- One side of a hand-held car charging connector; live cores inside, rain outside.
- Datum, mm: x back from the mating rim, y up from the nose's axis, seam at z = 0.
- Other half: same rim, x 33.5 to 228. It has 5.2 spigots, 1 high, with screw holes, at (68, -21), (112, -14), (152, 20), (194, -36.5), (207, -8.5); small screw holes at (45, 42), (83, 44). Its spring seat, x 110 to 116 and y 18.4 to 20, reaches 5 across the seam into this half.
- Nose: 44.2 across in the front wall, with a 5.2 wide key below, down to y -25.4; flange 48 across, x 37.2 to 40.2; shank 44 across, narrowing evenly to 43.6 at x 62, with a 5 wide key at mid-side.
- Latch lever: 13 wide, on a 3 x 30 pin at (70, 27), turning 4.3°; its thumb pad lies at x 100 to 139. Underside at y 28.5; its hook arm leaves through the front wall, up to y 36 at rest and 38.8 pressed; a 4 wide cam hangs below it at x 120 to 127. Spring: 6 across, foot at (113, 20).
- Switch: 6.4 thick, holes at (133.1, 11.3), (130.5, 2.1).
- Cable boot: 28 neck at (216, -32.5), sloping 35° down.
- Cord: 4 thick, through the belly at x 89.
- 200 N pull on the pin, half of it here.
- 30,000 a year.

A hand-held shell near live cores should be tough and flame-retardant, so it is moulded in PC-ABS V0 with 2.5 mm walls.

Apart from the screw wells, every opening is a notch in the rim, the three drains included. The half therefore draws straight from the mould without slides.

Two ribs, bored to 44.1 and 43.7 mm, hold the nose's shank 18 mm apart against bending, and a keyway stops it twisting. The pin sits about 8 mm deep in a boss. With 100 N on 3 x 7.5 mm behind the lead-in, the pressure is about 4 MPa. A shelf stops the pressed lever, and two posts keep the switch on its pegs.

Spigots drop into 5.4 mm recesses, so the halves line up before any screw goes in. All seven screws enter from this side, with their heads in deep wells 3 mm from the seam. Short screws then reach the other half, and that half's outside stays clean.

The model, in build123d:

```python
"""Handle lower half."""

from functools import cache
from math import cos, radians, sin
from build123d import *

SLOPE = 0.01  # draft of moulded faces
WALL = 2.5
NOSE_D = 43.8
NOSE_L = 33.5
NOSE_BACK = 42
NOSE_FLANGE_D = 48
NOSE_FLANGE = (37.2, 40.2)
SHANK_D, SHANK_END, SHANK_KEY_W = 44, 62, 5  # the part of the nose that the handle grips
NOSE_KEY_W, NOSE_KEY_R = 4.5, 25
HANDLE = [  # belly x, y; back x, y; half thickness; drop and half width of the shoulder
    (30, -28, 30, 41.5, 27.5, 1, 13),
    (52, -27.5, 52, 43.5, 27.5, 1, 13),
    (76, -25.5, 78, 45.5, 26.5, 1.5, 12.5),
    (98, -22, 103, 43, 24, 3, 12),
    (119, -18.5, 130, 34.5, 21.5, 5, 13),
    (139, -20.5, 153, 26, 20.5, 6, 14),
    (158, -25.5, 175, 16, 20, 6, 14),
    (176, -33, 195, 5, 20, 6, 14),
    (192, -42, 214, -6.5, 20.5, 6, 14.5),
    (207, -52, 231, -17.5, 21, 6, 15),
]
TAIL = Pos(216, -32.5) * Rot(Z=-35)
GRIP_SCREWS = [(68, -21), (112, -14), (152, 20), (194, -36.5), (207, -8.5)]
HOOD_SCREWS, HOOD_RIB_D, HOOD_RIB_H = [(45, 42), (83, 44)], 7.4, 13
HOOD_SLOT = (54, 79)
HANDLE_DRAINS = [(48, -33, 52, -23), (75, -31, 79, -22), (197.5, -51, 201.5, -42)]
SCREW_SEAT = 3  # from the seam to the screw heads
TETHER_X, TETHER_D = 89, 4
BOOT_NECK_D = 28
PIVOT, PIVOT_D, PIVOT_L, LIFT = (70, 27), 3, 30, 4.3
LEVER_W, LEVER_FOOT, LEVER_END = 13, 28.5, 139
SHELF = PIVOT[1] - (LEVER_END - PIVOT[0]) * sin(radians(LIFT)) - (PIVOT[1] - LEVER_FOOT) * cos(radians(LIFT))  # stops the pressed lever
SPRING_X = 113
SPRING_FOOT = 20
SPRING_D = 6
CAM_R = 56
CAM_ANGLE = 16
CAM_W = 4
CAM_FRONT = 120.3
CAM_PLAY = 0.1
SWITCH_T = 6.4
SWITCH_PITCH = 9.5
PLUNGER_X = -2.5
PLUNGER_TIP = 8.9
SWITCH_SEAT = Pos(*PIVOT) * Rot(Z=-CAM_ANGLE) * Pos(CAM_R + CAM_PLAY + PLUNGER_TIP, PLUNGER_X) * Rot(Z=90)  # the plunger points at the pivot


def turned(*profile):
    """A profile of (radius, z) revolved about z."""
    with BuildPart() as solid:
        with BuildSketch(Plane.XZ):
            Polygon(*profile, align=None)
        revolve(axis=Axis.Z)
    return solid.part


def post(d, start, end, slope=SLOPE):
    """A boss or core pin along z, d across at start, which widens toward end by slope."""
    return turned((0, start), (d / 2, start), (d / 2 + abs(end - start) * slope, end), (0, end))


def oblong(x0, y0, x1, y1, r=0):
    return [(x0, y0, r), (x1, y0, r), (x1, y1, r), (x0, y1, r)]


def outline(corners, inset=0):
    """The face inside counter-clockwise corners (x, y, radius), with its edges moved in by inset."""
    points, radii = [], []
    for before, (x, y, r), after in zip(corners[-1:] + corners, corners, corners[1:] + corners):
        a, b = Vector(x - before[0], y - before[1]).normalized(), Vector(after[0] - x, after[1] - y).normalized()
        points.append(Vector(x, y) + Vector(0, 0, 1).cross(a + b) * (inset / (1 + a.dot(b))))
        radii.append(r and r - (inset if a.cross(b).Z > 0 else -inset))
    with BuildSketch() as face:
        Polygon(*points, align=None)
        for point, r in zip(points, radii):
            if r:
                fillet(face.vertices().sort_by_distance(point)[0], r)
    return face.sketch


def tiers(corners, *levels):
    """A drafted or bevelled block through levels of (z, inset), or (z, inset, other corners)."""
    with BuildPart() as block:
        for z, inset, *other in levels:
            with BuildSketch(Plane.XY.offset(z)):
                add(outline(other[0] if other else corners, inset))
        loft(ruled=True)
    return block.part


def drafted(corners, start, end, slope=SLOPE):
    """A rib or pocket with that outline at start, which widens toward end by slope."""
    return tiers(corners, (start, 0), (end, -abs(end - start) * slope))


@cache
def handle_body(wall):
    """Half of the handle's form, wall under its skin, from 2 below the seam."""
    with BuildPart() as body:
        for x0, y0, x1, y1, half, drop, shoulder in HANDLE:
            across = Vector(x1 - x0, y1 - y0)
            back, high = across.length - wall, half - wall
            edge = (across.length - drop - 0.85 * wall, shoulder - 0.6 * wall)
            with BuildSketch(Plane((x0, y0), across, across.cross(Vector(0, 0, 1)))):
                with BuildLine():
                    Bezier((wall, -2), (wall, 0.55 * high), (half - 0.55 * high, high), (half, high))
                    Bezier((half, high), (half + 0.55 * (edge[0] - half), high), edge)
                    Bezier(edge, (back, 0.6 * edge[1]), (back, -2))
                    Line((back, -2), (wall, -2))
                make_face()
        loft()
        tail = [(*tuple((TAIL * Pos(0, y)).position)[:2], 0) for y in (-50, 120)]
        add(tiers([(NOSE_L, 70, 0), (NOSE_L, -70, 0), *tail], (-3, 1.35 * wall), (30, 1.35 * wall + 33 * SLOPE)), mode=Mode.INTERSECT)
    return body.part


def lever_way(x0, y0, x1, y1):
    return drafted(oblong(x0, y0, x1, y1), LEVER_W / 2 + 0.5, -3)


@cache
def handle_openings():
    """Notches in the rim for nose, key, hook, sight slot, thumb pad, boot, tether and three drains."""
    return [
        Rot(Y=90) * post(NOSE_D + 0.5, 30, 38, 0),
        drafted(oblong(30, -NOSE_KEY_R - 0.8, 38, -15), NOSE_KEY_W / 2 + 0.5, -3),
        lever_way(30, LEVER_FOOT, 38, 39),
        drafted(oblong(HOOD_SLOT[0], 39.5, HOOD_SLOT[1], 50), 1.5, -3),
        lever_way(99.5, 25, LEVER_END + 1, 50),
        TAIL * Rot(Y=90) * post(BOOT_NECK_D, -5, 3, 0),
        Pos(TETHER_X, 0) * Rot(X=90) * post(TETHER_D - 0.6, 17, 30, 0),
        *(drafted(oblong(*slot), 1.2, -3) for slot in HANDLE_DRAINS),
    ]


@cache
def handle_shell():
    """What both halves share: skin, hood ribs, screw bosses, two ribs and a keyway for the nose, latch shelf, pivot boss and switch posts."""
    top = SHELF - LEVER_W / 2 * SLOPE
    under, seat, left, right, rear = top - 1.6, SPRING_FOOT - SPRING_D / 2 * SLOPE, SPRING_X - 3.5, SPRING_X + 3.5, LEVER_END + 1.6
    shelf = [(SHANK_END - 2, under), (left - 1.6, under), (left - 1.6, seat - 1.6), (right + 1.6, seat - 1.6), (right + 1.6, under), (rear + 1.6, under), (rear + 1.6, 36),
             (rear, 36), (rear, top), (right, top), (right, seat), (left, seat), (left, top), (SHANK_END - 2, top)]
    start, end, key = NOSE_FLANGE[1] - 0.2, SHANK_END + 0.5, SHANK_KEY_W / 2 + 0.05
    keyway = [(start, -key, 0), (end, (end - start) * SLOPE - key, 0), (end, key - (end - start) * SLOPE, 0), (start, key, 0)]
    with BuildPart() as ribs:
        add(drafted([(x, y, 0) for x, y in shelf], -1, 30))
        with Locations((NOSE_FLANGE[1] + 0.3, 0), (SHANK_END - 3.3, 0)):
            add(drafted(oblong(0, -32, 2.8, 27), -1, 30))
        add(drafted(oblong(NOSE_BACK, -key - 2, SHANK_END - 2, key + 2), SHANK_D / 2 - 2, 30))
        add(Rot(Y=90) * post(SHANK_D + 0.1, start, end, -SLOPE), mode=Mode.SUBTRACT)
        add(drafted(keyway, NOSE_FLANGE_D / 2 + 0.1, 19), mode=Mode.SUBTRACT)
        add(drafted(oblong(CAM_FRONT - 1.3, 18, PIVOT[0] + CAM_R + 2, 25), CAM_W / 2 + 0.6, -3), mode=Mode.SUBTRACT)
        with Locations(GRIP_SCREWS):
            add(post(8.6, -1, 30))
        with Locations(HOOD_SCREWS):
            add(post(HOOD_RIB_D - 0.2, -1, 30))
        with Locations(PIVOT):
            add(drafted([(-3.5, -4.5, 0), (3.5, -4.5, 0), (3.5, 3.5, 3), (-3.5, 3.5, 3)], LEVER_W / 2 + 0.2, 30))
        with Locations(SWITCH_SEAT), GridLocations(SWITCH_PITCH, 0, 2, 1):
            add(post(3.8, SWITCH_T / 2 + 0.1, 30))
    with BuildPart() as room:
        add(handle_body(WALL))
        add(ribs.part, mode=Mode.SUBTRACT)
    with BuildPart() as shell:
        add(handle_body(0))
        with Locations(HOOD_SCREWS):
            add(turned((0, -1), (HOOD_RIB_D / 2, -1), (HOOD_RIB_D / 2 - 0.15, HOOD_RIB_H - 1), (HOOD_RIB_D / 2 - 1.5, HOOD_RIB_H), (0, HOOD_RIB_H)))
        add(room.part, mode=Mode.SUBTRACT)
        with Locations(PIVOT):
            add(post(PIVOT_D, PIVOT_L / 2 + 0.3, 0), mode=Mode.SUBTRACT)
            add(post(2.2, PIVOT_L / 2 + 4, 0), mode=Mode.SUBTRACT)
            add(post(PIVOT_D, LEVER_W / 2 + 1, LEVER_W / 2, 0.6), mode=Mode.SUBTRACT)
        split(bisect_by=Plane.XY)
    return shell.part


with BuildPart() as half:
    add(handle_shell())
    for places, d in ((GRIP_SCREWS, 2.9), (HOOD_SCREWS, 2.2)):
        with Locations(places):
            add(post(d + 0.3, 0, SCREW_SEAT, 0), mode=Mode.SUBTRACT)
            add(post(2 * d + 0.1, SCREW_SEAT, 30), mode=Mode.SUBTRACT)
    with Locations(GRIP_SCREWS):
        add(post(5.4, 1.2, 0), mode=Mode.SUBTRACT)
    with Locations((SPRING_X, SPRING_FOOT)):
        add(drafted(oblong(-3.15, -2.5, 3.15, 1), 5.3, -1), mode=Mode.SUBTRACT)
    add(handle_openings(), mode=Mode.SUBTRACT)
    mirror(about=Plane.XY, mode=Mode.REPLACE)

result = half.part
```
